A sheet steel gear guard, about 1.2 kg, hangs on a square post. It needs a holder on each side, so 120 a year.

- Post: 80 mm square. Each side face has an M5 thread, 13 mm in from the post's front face.
- The guard's rear edge stands 2 mm in front of that front face. At the height of the threads its wall is 81 to 82.5 mm from the post's centre line, on both sides. It slopes outward: 10 mm lower it is at 76.5 to 78 mm, 10 mm higher at 84 to 86 mm.
- The guard's back plate, lower down, stands 0.5 mm clear of the post. The guard's weight acts about 65 mm in front of its rear edge, so the holders must also keep it from tipping forward.
- Once the gears are out, the guard must come off with a hex key.
- The same piece should fit left and right.

The guard's edge and the thread lie on two faces at right angles, so one bend does the job. The blank is laser-cut from 1.5 mm DC01, 20 mm wide, and folded into an L.

The long leg lies across the guard's rear edge and reaches 84 mm from the post's centre line. At the height of the hole that is just past the wall, which gives the weld a ledge on the leg's lower 14 mm; above that the wall slopes out over the leg's end. The short leg, 24 mm, lies flat on the post's side and has a 5.5 mm hole over the M5 thread.

The leg stands on edge under the guard's weight. Six newtons at 42 mm bend its 20 mm height to under 3 MPa. The same six newtons act 65 mm in front of the leg and twist it: 390 N mm make about 27 MPa of shear in a strip of 20 x 1.5 mm, a third of what DC01 bears. The guard then nods by half a degree, which about takes up the 0.5 mm behind its back plate. The hole sits in the middle of the width, so turning the piece over makes the other side's holder, and one program cuts both.

The part in CadQuery (millimetres):

```python
"""Guard tab. The origin lies on the post's centre line at the height of the threads; x runs to the rear, z up, and the post's front face is at x = -40."""

import cadquery as cq

CLEAR = {4: 4.5, 5: 5.5, 6: 6.6, 8: 9, 10: 11, 12: 13.5, 16: 17.5}  # ISO 273 medium
TUBE = 80
GUARD_T = 1.5
GUARD_X = (-146, -42)
TAB_W = 20
TAB_L = 24
TAB_REACH = 84
TAB_SCREW_X = -27

OUTER = (GUARD_X[1], TUBE / 2)
INNER = (GUARD_X[1] + GUARD_T, TUBE / 2 + GUARD_T)

tab = (
    cq.Workplane("XY")
    .polyline([
        OUTER,
        (GUARD_X[1] + TAB_L, OUTER[1]),
        (GUARD_X[1] + TAB_L, INNER[1]),
        INNER,
        (INNER[0], TAB_REACH),
        (OUTER[0], TAB_REACH),
    ])
    .close()
    .extrude(TAB_W / 2, both=True)
)

# the bend, on a middle radius of 1.5 thicknesses
tab = tab.edges(cq.selectors.NearestToPointSelector((*OUTER, 0))).fillet(2 * GUARD_T)
tab = tab.edges(cq.selectors.NearestToPointSelector((*INNER, 0))).fillet(GUARD_T)

screw_hole = (
    cq.Workplane("XZ", origin=(TAB_SCREW_X, 0, 0))
    .circle(CLEAR[5] / 2)
    .extrude(-TUBE)
)

result = tab.cut(screw_hole)
```
